- Covers the top of the fixed housing round a vehicle's lift, at the front, and carries a small code reader of 45 g.
- Datum: the lift's vertical axis; x across, y negative towards the front.
- Housing wall: outside faces at x = ±200 and y = −267, front corners R4. It runs back to y = −113, and its top edge carries the lid.
- A round collar, 228 mm in outside radius, rises through the lid.
- M4 threads under the lid: x = ±188 at y = −166 and −243; on the collar at (±118, −204) and (±155, −178).
- Reader post: M5 stud at (74, −256).
- The reader's 4 mm lead goes down at (22, −242) in a slit grommet made for a 10 mm hole in 2 mm sheet. Its plug is 12 mm and stays on.
- Load: the reader and a cleaning hand.
- 300 a year.

Everything here lies in one plane, so the lid is a flat laser-cut blank. It is 2 mm DC01, which also suits the grommet, and is coated after cutting.

The outline follows the wall, 400 wide with R4 front corners. The inner edge is an arc of R228.5, which clears the collar by 0.5 mm. In front of the collar only 38.5 mm of sheet remains, so this strip relies on the wall's edge and the collar's threads for support.

Carried back to the wall's ends, the arc would leave two thin points. The lid stops 8 mm short, where each tail is still about 6 mm wide and blunt.

The 12 mm plug cannot pass a 10 mm hole. A 5 mm slot therefore runs from the inner edge to the hole: the lead is laid in sideways, and the slit grommet closes round it.

Eight 4.5 mm holes take the M4 screws, and a 5.5 mm hole the reader's post.

The model, in OpenSCAD:

```openscad
// Front step lid.

$fn = 96;

CLEAR_4 = 4.5;
CLEAR_5 = 5.5;
BEND_R = 2;
READER_CABLE = [22, -242];
GROMMET_HOLE = 10;
GROMMET_SLOT = 5;
STEP_X = 200;
STEP_Y = 267;
STEP_T = 2;
COLLAR_R = 228;
STEP_START = sqrt(pow(COLLAR_R, 2) - pow(STEP_X - STEP_T, 2)) + 0.1;
STEP_POST = 20;
STEP_POST_Y = [243, 166];
STEP_POST_X = STEP_X - STEP_T - STEP_POST / 2;
LID_LUG = [16, 12, 8];  // on the collar, under the front lid
LID_LUG_ANGLES = [30, 41, -30, -41];  // degrees from the front
LID_LUG_R = COLLAR_R + LID_LUG[0] / 2;
LID_LUGS = [for (a = LID_LUG_ANGLES) polar(LID_LUG_R, a - 90)];
READER_POST = [74, -256];

reader = true;

function polar(r, angle) = [r * cos(angle), r * sin(angle)];

function pair(x, y) = [[x, y], [-x, y]];

module holes(points, d) {
    for (p = points)
        translate(p) circle(d = d);
}

module outline() {
    r = STEP_T + BEND_R;
    hull() {
        for (p = pair(STEP_X - r, -STEP_Y + r))
            translate(p) circle(r);
        translate([-STEP_X, -STEP_Y + r])
            square([2 * STEP_X, STEP_Y - STEP_START - 8 - r]);
    }
}

module lid() {
    linear_extrude(STEP_T)
        difference() {
            outline();
            circle(COLLAR_R + 0.5, $fn = 720);
            for (y = STEP_POST_Y)
                holes(pair(STEP_POST_X, -y), CLEAR_4);
            if (reader) {
                // the lead is laid in from the edge, with its plug on
                translate(READER_CABLE - [GROMMET_SLOT / 2, 0])
                    square([GROMMET_SLOT, COLLAR_R]);
                holes(LID_LUGS, CLEAR_4);
                holes([READER_POST], CLEAR_5);
                holes([READER_CABLE], GROMMET_HOLE);
            }
        }
}

lid();
```
